The battery of a robot vacuum goes in from below, and this door closes its bay. Coordinates in mm: x from the middle, y rearward, z from the floor.

- Opening at the underside, z 8: x −80 to 67, y −107.7 to −69.7, corners R1.5.
- Screw posts at (72, −81.5) and (−85, −81.5), in recesses 9.4 wide and 2 deep that run out from the opening. Screws: 3 mm countersunk, head 6.
- The pack, 0.2 kg, fills z 11 to 30 up to the bay's roof; a foam pad under it, 1.5 thick, is squeezed to 1 mm.
- Nothing may stand below z 8, and the door must stay 5 above the floor. On a sill the robot's 28 N may rest on it.
- Opened only with a tool.
- The roller guard is clipped on after the door. Its front edge, top at z 8, laps under the rear of the opening from y −76 to −69.7, along the whole length.
- 100,000 a year.

A flat plate is enough here, because the hard load has another way. When the robot grounds on a sill, the push goes through foam and pack into the bay's roof and does not have to be carried by the plate.

Downward it bears the pack; the foam's own push fades once the plate gives by 0.5 mm. As a simple beam between screws 157 mm apart, a 2 mm ABS plate 37.6 wide sags at most about 1.8 mm under 2 N spread along it. That leaves over 6 mm to the floor, so I add no ribs, which would take room from the pack, and accept that the pack may settle by a millimetre or so. Along its rear edge the plate has no such room: there it leans on the roller guard with part of the 2 N, and it keeps the plate from sagging freely. The guard is clipped on with the robot on its back, when the pack lies on the bay's roof; it then has to be pressed home only against the foam, which bows the plate by at most 1.5 − 1 = 0.5 mm.

The plate is 0.2 mm smaller than the nominal opening on each side. Two round-ended ears, 9 mm wide, lie in the recesses and carry the screws. Their holes are countersunk from 6 to 3.2 mm, so the heads do not catch on sills. Two screws meet the need for a tool. Moulding gives outline, ears and countersinks at once.

The part in CadQuery (millimetres):

```python
"""Battery door."""

import cadquery as cq

WALL = 2
CLEAR = 3.2
FLOOR_Z = 8
PACK_W = 37
PACK_Y = -88.7
DOOR_X = (-80, 67)
DOOR_SCREWS = [(72, -81.5), (-85, -81.5)]

GAP = 0.2
LEAD = 1.4
TAB_W = 9

door_x = sum(DOOR_X) / 2
screw_x = (DOOR_SCREWS[0][0] + DOOR_SCREWS[1][0]) / 2
screw_span = DOOR_SCREWS[0][0] - DOOR_SCREWS[1][0]

# One long slot makes the screw tab at each end
tabs = (
    cq.Workplane("XY", origin=(screw_x, DOOR_SCREWS[0][1], FLOOR_Z))
    .slot2D(screw_span + TAB_W, TAB_W)
    .extrude(WALL)
)

door = (
    cq.Workplane("XY", origin=(door_x, PACK_Y, FLOOR_Z))
    .rect(DOOR_X[1] - DOOR_X[0] - 2 * GAP, PACK_W + 1 - 2 * GAP)
    .extrude(WALL)
    .edges("|Z")
    .fillet(1.5 - GAP)
    .union(tabs)
)

# Countersunk from the outside; y is reversed on the underside
result = (
    door.faces("<Z")
    .workplane(origin=(0, 0, FLOOR_Z))
    .pushPoints([(x, -y) for x, y in DOOR_SCREWS])
    .cskHole(CLEAR, CLEAR + 2 * LEAD, 90)
)
```
